- Closes the open end of a gear housing's sleeve round a short length of profile.
- Datum: the sleeve's end face; distances outward are positive.
- Sleeve: made in two halves that close round this part. Mouth 25.6 mm across; behind it, from about −2 to −4.6 mm, a groove 28.6 mm across. Two opposite ribs in the groove, 2.8 mm wide, reach in to 13.1 mm from the axis.
- Profile: 20 mm across, ends at +4 mm, and should stay centred.
- A hand knob, 30 mm across, turns with the drive shaft from +5.5 mm outward.
- No working load beyond handling.
- Classroom use; fingers must not find sharp edges.
- 1,000 a year.

Since the housing closes round it, the collar needs no screws. A flange 28.4 mm across and 2.4 mm thick lies in the sleeve's groove, and two notches over the ribs stop it from turning.

The bore is 20.2 mm and keeps the profile centred. Outside, the collar is 30 mm across like the knob beside it, and 5 mm long. It covers the profile's sawn end by 1 mm and leaves 0.5 mm to the turning knob. Beyond its 2.5 mm floor it is hollow with a 2 mm wall, which avoids a thick section that would sink. Fingers on the knob can find the rim's outer edge at +5 mm, and a square one would be sharp, so it is rounded to 0.5 mm.

It is moulded in glass-filled nylon. The waist between flange and collar can't draw along the axis, so two slides form it.

The model, in FreeCAD:

```python
"""End collar."""

import FreeCAD as App
import Part
from FreeCAD import Vector
import math

PROFILE = 20
WALL = 2
DRAFT = 0.6
PLAY = 0.1
SLEEVE_MOUTH = 12.8
FLANGE_R, FLANGE_IN, FLANGE_OUT = 14.2, 4.5, 2.1  # flange in the sleeve's groove: its radius, and how far its two faces lie behind the sleeve's end
CLAMP_R = 15
COLLAR_L = 5


def lean(height):
    return height * math.tan(math.radians(DRAFT))


def half_section(*points):
    """The outline (r, z) of a round piece."""
    corners = [Vector(r, 0, z) for r, z in points]
    return Part.Face(Part.makePolygon(corners + corners[:1]))


def rib(x0, x1, y0, y1, z0, z1):
    """A block with draft: full size at z0, smaller toward z1."""
    outlines = []
    for z, less in ((z0, 0), (z1, lean(abs(z1 - z0)))):
        outlines.append(Part.makePolygon([
            Vector(x0 + less, y0 + less, z),
            Vector(x1 - less, y0 + less, z),
            Vector(x1 - less, y1 - less, z),
            Vector(x0 + less, y1 - less, z),
            Vector(x0 + less, y0 + less, z),
        ]))
    return Part.makeLoft(outlines, True, True)


def sleeve_flange(bore):
    """What sits in the end of a housing's sleeve, whose end face is z = 0."""
    outline = half_section((bore + 0.4, -FLANGE_IN), (FLANGE_R, -FLANGE_IN), (FLANGE_R - 0.04, -FLANGE_OUT), (SLEEVE_MOUTH - 0.04, -FLANGE_OUT), (SLEEVE_MOUTH - 0.08, 0),
                           (bore, 0), (bore, 0.4 - FLANGE_IN))
    flange = outline.revolve(Vector(0, 0, 0), Vector(0, 0, 1), 360)
    notch = rib(-1.25, 1.25, -1.55, 1.55, 0, -FLANGE_IN)
    for x in (FLANGE_R, -FLANGE_R):
        flange = flange.cut(notch.translated(Vector(x, 0, 0)))
    return flange


def make_end_collar():
    bore = PROFILE / 2 + PLAY
    outline = half_section((bore, 0), (CLAMP_R, 0), (CLAMP_R - lean(COLLAR_L), COLLAR_L), (CLAMP_R - WALL, COLLAR_L), (CLAMP_R - WALL - 0.05, 2.5), (bore, 2.5))
    clamp = outline.revolve(Vector(0, 0, 0), Vector(0, 0, 1), 360)
    collar = sleeve_flange(bore).fuse(clamp).removeSplitter()
    top = [e for e in collar.Edges if all(abs(v.Z - COLLAR_L) < 1e-4 for v in e.Vertexes)]
    rim = max(top, key=lambda e: e.Length)
    return collar.makeFillet(0.5, [rim])  # the rim's outer edge, which fingers on the knob can find


result = make_end_collar()
Part.show(result)
```
